A soldering robot's iron is gripped between two halves, so that its height can be changed by hand. The rear half exists; the front half is needed.

Measured from the iron's axis:
- Iron: a smooth stainless tube, 16 mm across, at up to about 80 °C.
- Rear half: 32 mm wide and 11 mm high along the iron. Its flat face lies 0.3 mm behind the axis, with M3 threads 12 mm to the left and right, 7 mm deep.
- The grip must hold 200 N along the iron, the most that the drive can push.
- Screws are worked from the front with the machine assembled, and their heads should not stand out.
- The tube must not be marked, as it is reset often.

Quantity: 400 a year.

To pinch the tube, the two halves must not meet. The cap's face stops 0.3 mm in front of the axis, which leaves a 0.6 mm gap. Its half bore has the tube's own 16 mm, so it bears over an area and doesn't mark the steel.

Aluminium 6061-T6 is softer than the tube and quick to mill. The saddle is cut along the iron, then the screw holes are counterbored from the front, and the part is left bare: an anodised skin is harder than the tube and could mark it. It is 32 × 11 mm, like the rear half.

The cap reaches 10 mm in front of the axis. Counterbores 3 mm deep sink the heads, and M3 × 12 screws get 4.7 mm of thread. At 0.3 N·m each screw pulls with about 500 N. With friction of 0.15 on both sides, the grip is 2 × 0.15 × 1,000 = 300 N. Only 2 mm of metal is left in front of the tube, so the screws shouldn't be tightened much further.

The model, in build123d:

```python
"""Clamp cap."""

from build123d import *

UP = (0, 0, 1)
FRONT = (0, -1, 0)
CLEAR = {2: 2.4, 2.5: 2.9, 3: 3.4, 4: 4.5, 5: 5.5}
COUNTERBORE = {2: 4.2, 3: 6, 4: 7.5}
CLAMP_W = 32
CLAMP_H = 11
CLAMP_GAP = 0.6
CLAMP_XS = (-12, 12)
CAP_T = 10
CAP_SINK = 3
IRON_D = 16


def at(point, way=UP, x=None):
    """The place at a point whose z axis points the given way."""
    return Plane(origin=Vector(point), x_dir=x, z_dir=way).location


def outline(*corners, mode=Mode.ADD):
    """A polygon in the open sketch; a third number rounds that corner."""
    if sum(a[0] * b[1] - b[0] * a[1] for a, b in zip(corners, corners[1:] + corners[:1])) < 0:
        corners = corners[::-1]
    shape = Face(Wire.make_polygon([c[:2] for c in corners]))
    for x, y, r in (c for c in corners if len(c) == 3):
        shape = shape.fillet_2d(r, [shape.vertices().sort_by_distance((x, y, 0))[0]])
    add(shape, mode=mode)


def across_z(z):
    """Sketch plane (x, y); it extrudes upward."""
    return Plane.XY.offset(z)


def boss(way, points, d, height, mode=Mode.ADD):
    with Locations(*[at(p, way) for p in points]):
        Cylinder(d / 2, height, align=(Align.CENTER, Align.CENTER, Align.MIN), mode=mode)


def holes(way, points, d, depth):
    """Holes into the face that looks the given way."""
    boss(-Vector(way), points, d, depth, Mode.SUBTRACT)


def counterbored(way, points, size, sink, depth):
    holes(way, points, CLEAR[size], depth)
    holes(way, points, COUNTERBORE[size], sink)


with BuildPart() as part:
    with BuildSketch(across_z(-CLAMP_H / 2)):
        outline((-CLAMP_W / 2, -CAP_T, 1), (CLAMP_W / 2, -CAP_T, 1), (CLAMP_W / 2, -CLAMP_GAP / 2), (-CLAMP_W / 2, -CLAMP_GAP / 2))
        Circle(IRON_D / 2, mode=Mode.SUBTRACT)
    extrude(amount=CLAMP_H)
    counterbored(FRONT, [(x, -CAP_T, 0) for x in CLAMP_XS], 3, CAP_SINK, CAP_T)

result = part.part
```
